The inner half of a camera bracket's tilt gearbox holds the stepper and one end of two shafts. From the tilt axis (y up, z toward the motor), the motor's face is at z = -4.5 with a 9 mm pilot at (8.5, -6.7) and ears at (-7.9, -0.8) and (13.2, -23.5); a 4 mm pin on the axis comes out of a hub face at z = -11 and ends at -4.8, and a 3 mm idler journal at (-2.1, -17.3) spans z = -6.5 to -4.7, each bringing about 20 N, while a toothed sector sweeps up to z = -10. The other gearbox half offers 4.4 mm pillars at (7, 10) and (-15.4, -24.6), ending at z = -5.6, and one behind the lower ear, ending at -6.2, and the head offers bosses facing down at x = -21.2 and 19.2, z = -1.6, y = -25.6; 30,000 greased sets a year.

The meshes depend on where motor, pin and idler stand, so one moulding locates all three. Acetal is its own bearing material, which saves separate bushes.

- The plate is 1.7 mm thick and puts the motor's pilot in a 9.05 mm hole.
- The pin runs in a long bush that reaches to z = -10.7, 0.3 mm from the hub: 20 N on the 4 x 5.2 mm that bear is about 1 MPa. The idler's bush is short, 20 / (3 x 1.4) = 5 MPa. Both have 0.06 mm of play.
- Sockets 0.6 mm deep centre the plate on two pillars. At the third, one screw holds motor ear, plate and pillar together.
- The upper ear has its own boss, which stops 0.3 mm short of the sector.
- Two feet, 1.8 mm thick, meet the head's bosses from below. They are forked toward the motor, the way the mould opens, so the screw slots need no side cores. The screws go in from below, after the gearbox has slid into place.

The part in OpenSCAD (millimetres):

```openscad
// Gear plate. The inner half of the gearbox: seats of the motor's pilot, the hub's pin and the idler in one moulding, and two forked feet.

$fn = 96;
eps = 0.01;

DRAFT = 0.7;
LEAD_IN = 0.3;
SMALL_PILOT = 1.75;
SMALL_CLEAR = 2.4;
SMALL_BOSS = 4.4;
SHAFT_OFFSET = 8;
EAR_PITCH = 31;
PILOT_D = 9;
MODULE = 0.6;
PINION_TEETH = 10;
IDLER_WHEEL_TEETH = 40;
IDLER_PINION_TEETH = 9;
SECTOR_TEETH = 49;
DRUM_HALF = 16.4;
DRUM_WALL = 1.6;
IDLER_JOURNAL_D = 3;
JOURNAL_PLAY = 0.06;
END_PLAY = 0.3;
STUB_D = 4;
SECTOR_BACK = -10;
HUB_BACK = -11;
IDLER_Z = [-15.5, -13.5, -9.2, -6.5, -4.7];  // outer journal, pinion, wheel, inner journal, end
// tilt axis to idler, idler to motor shaft, and can to shaft
IDLER_BEARING = -97;
PINION_BEARING = 45;
MOTOR_TURN = 43;
TILT_MOTOR_FACE = -4.5;
GEAR_PLATE_T = 1.7;
GEAR_PLATE_X = 14.3;
LUG_R = 3.1;
CASE_T = 1.2;
IDLER_BOSS_D = 5.6;
PILLARS = [[7, 10], [-15.4, -24.6]];
PILLAR_D = 4.6;
PILLAR_SOCKET = 0.6;
FOOT_X = [-21.2, 19.2];
FOOT_Y = [-27.4, -25.6];
FOOT_Z = -1.6;
FOOT_W = 5.8;
DRUM_INSIDE = DRUM_HALF - DRUM_WALL;
CASE_FACE = CASE_T - DRUM_INSIDE;
GEAR_PLATE_FACE = TILT_MOTOR_FACE - GEAR_PLATE_T;

function polar(r, angle) = r * [cos(angle), sin(angle)];
function slope(length, angle = DRAFT) = abs(length) * tan(angle);

IDLER_AT = polar(MODULE * (SECTOR_TEETH + IDLER_PINION_TEETH) / 2, IDLER_BEARING);
TILT_SHAFT_AT = IDLER_AT + polar(MODULE * (IDLER_WHEEL_TEETH + PINION_TEETH) / 2, PINION_BEARING);
TILT_CAN_AT = TILT_SHAFT_AT - polar(SHAFT_OFFSET, MOTOR_TURN);
UPPER_EAR = TILT_CAN_AT + polar(EAR_PITCH / 2, MOTOR_TURN + 90);
LOWER_EAR = TILT_CAN_AT + polar(EAR_PITCH / 2, MOTOR_TURN - 90);

side = GEAR_PLATE_X - LUG_R;
bottom = FOOT_Y[0] + LUG_R;
stub_seat = HUB_BACK + END_PLAY;
idler_seat = IDLER_Z[3] + 0.1;
socket = PILLAR_D - 2 * slope(GEAR_PLATE_FACE - CASE_FACE) + 0.03;

// A boss under the plate: d across at the plate's face, narrowing by the draft toward end.
module boss(place, d, end, draft = DRAFT) {
    length = GEAR_PLATE_FACE - end;
    translate([place.x, place.y, end])
        cylinder(h = length + eps, d1 = d - 2 * slope(length, draft), d2 = d + 2 * slope(eps, draft));
}

module hole(place, d, low, high) {
    translate([place.x, place.y, low])
        cylinder(h = high - low, d = d);
}

// A 45 degree chamfer at the mouth of a hole that runs along way (+1 or -1).
module lead_in(place, d, mouth, way, size = LEAD_IN) {
    translate([place.x, place.y, mouth])
        mirror([0, 0, way < 0 ? 1 : 0])
            translate([0, 0, -eps])
                cylinder(h = size + 2 * eps, r1 = d / 2 + size + eps, r2 = d / 2 - eps);
}

module outline() {
    offset(r = LUG_R)
        polygon([PILLARS[0], UPPER_EAR, [-side, bottom], [side, bottom], [side, -3]]);
    translate(PILLARS[1])
        circle(LUG_R);
    translate(LOWER_EAR - [0, 0.8])
        circle(LUG_R);
    translate([FOOT_X[0] - FOOT_W / 2, FOOT_Y[0]])
        square([FOOT_X[1] - FOOT_X[0] + FOOT_W, FOOT_Y[1] - FOOT_Y[0]]);
}

// A forked foot, its slot open at the top
module foot() {
    translate([0, FOOT_Y[1], 0])
        rotate([90, 0, 0])
            linear_extrude(FOOT_Y[1] - FOOT_Y[0])
                difference() {
                    translate([-FOOT_W / 2, TILT_MOTOR_FACE - eps])
                        square([FOOT_W, 2 * (FOOT_Z - TILT_MOTOR_FACE) + eps]);
                    hull()
                        for (z = [FOOT_Z, FOOT_Z + FOOT_W])
                            translate([0, z])
                                circle(d = SMALL_CLEAR);
                }
}

difference() {
    union() {
        translate([0, 0, GEAR_PLATE_FACE])
            linear_extrude(GEAR_PLATE_T)
                outline();
        for (x = FOOT_X)
            translate([x, 0, 0])
                foot();
        // Bushes
        boss([0, 0], STUB_D + 3.2, stub_seat);
        boss(IDLER_AT, IDLER_BOSS_D, idler_seat, draft = 10);
        // Boss for the motor's upper ear
        boss(UPPER_EAR, SMALL_BOSS + 0.1, SECTOR_BACK + END_PLAY);
    }

    // Seats of the hub's pin, the idler and the motor's pilot
    hole([0, 0], STUB_D + JOURNAL_PLAY, stub_seat - eps, TILT_MOTOR_FACE + eps);
    hole(IDLER_AT, IDLER_JOURNAL_D + JOURNAL_PLAY, idler_seat - eps, TILT_MOTOR_FACE + eps);
    lead_in([0, 0], STUB_D + JOURNAL_PLAY, stub_seat, 1);
    hole(TILT_SHAFT_AT, PILOT_D + 0.05, GEAR_PLATE_FACE - eps, TILT_MOTOR_FACE + eps);
    lead_in(TILT_SHAFT_AT, PILOT_D + 0.05, TILT_MOTOR_FACE, -1);

    hole(UPPER_EAR, SMALL_PILOT, SECTOR_BACK, TILT_MOTOR_FACE + eps);

    // Sockets that locate the plate on two of the pillars
    for (place = PILLARS) {
        hole(place, socket, GEAR_PLATE_FACE - eps, GEAR_PLATE_FACE + PILLAR_SOCKET);
        lead_in(place, socket, GEAR_PLATE_FACE, 1, size = 0.2);
    }
    for (place = [PILLARS[0], PILLARS[1], LOWER_EAR])
        hole(place, SMALL_CLEAR, GEAR_PLATE_FACE - eps, TILT_MOTOR_FACE + eps);
}
```
